A thin aluminium tube runs up the middle of a robot joint. It carries wires inside and a magnetic angle ring outside. Its top end needs a guide in the cover plate, so that ring and reader keep their distance.

Take the plate's underside as z = 0. The plate is 1.5 mm thick with a reamed Ø17 hole. The tube's end is Ø13.5 outside and Ø11 inside, and stops at z = 2.5. The magnetic ring turns just below, with its top at z = -1.7, and the reader begins 10.5 mm from the axis.

The tube turns at up to 30 rpm, two turns back and forth, with hardly any load. Its sideways play should stay under 0.15 mm, and it must not seize at 65 °C. No grease, please: electronics sit beside it. Wires bend over the tube's end and must not chafe there. Quantity: 3,000 a year.

Dry running at 30 rpm and almost no load calls for a plain plastic bush. Acetal slides well on aluminium without grease and turns cleanly from bar.

The outside is Ø17.03, a light press in the plate's Ø17 hole. A 1 mm flange of Ø19 stops it against the underside. That flange stays 0.7 mm above the magnetic ring and 1 mm short of the reader.

The bore is Ø13.6, which gives the tube 0.1 mm of play. Pressing in and warmth both take some of that, so a closer bore could bind. Between the chamfers the tube is guided over about 3 mm, twice the plate's own thickness.

At the top a 1 mm lip closes in to Ø11, level with the tube's inside. It covers the tube's cut edge, with 0.5 mm of air between them, and its chamfered rim is what the wires touch.

The part in CadQuery (millimetres):

```python
"""Large tube bearing."""

import cadquery as cq

PRESS = 0.03
TUBE_PLAY = 0.1
TUBE_BEARING_HIGH = 4
TUBE_BEARING_LIP = 1

tube = (14, 11)
journal = tube[0] - 0.5  # both ends of the wire tube
plate_bore = tube[0] + 3


def tube_bearing():
    """It holds the wire tube in the plate that carries the angle reader. Its lip keeps the wires off the tube's edge."""
    bore, seat, lip = (journal + TUBE_PLAY) / 2, (plate_bore + PRESS) / 2, TUBE_BEARING_HIGH - TUBE_BEARING_LIP
    points = [(bore, -TUBE_BEARING_LIP), (seat + 1, -TUBE_BEARING_LIP), (seat + 1, 0), (seat, 0), (seat, TUBE_BEARING_HIGH),
              (tube[1] / 2, TUBE_BEARING_HIGH), (tube[1] / 2, lip), (bore, lip)]
    return (
        cq.Workplane("XZ")
        .polyline(points).close()
        .revolve(360, (0, 0, 0), (0, 1, 0))
        .faces("<Z").edges(cq.selectors.RadiusNthSelector(0)).chamfer(0.3)
        .faces(">Z").edges().chamfer(0.5)
    )


result = tube_bearing()
```
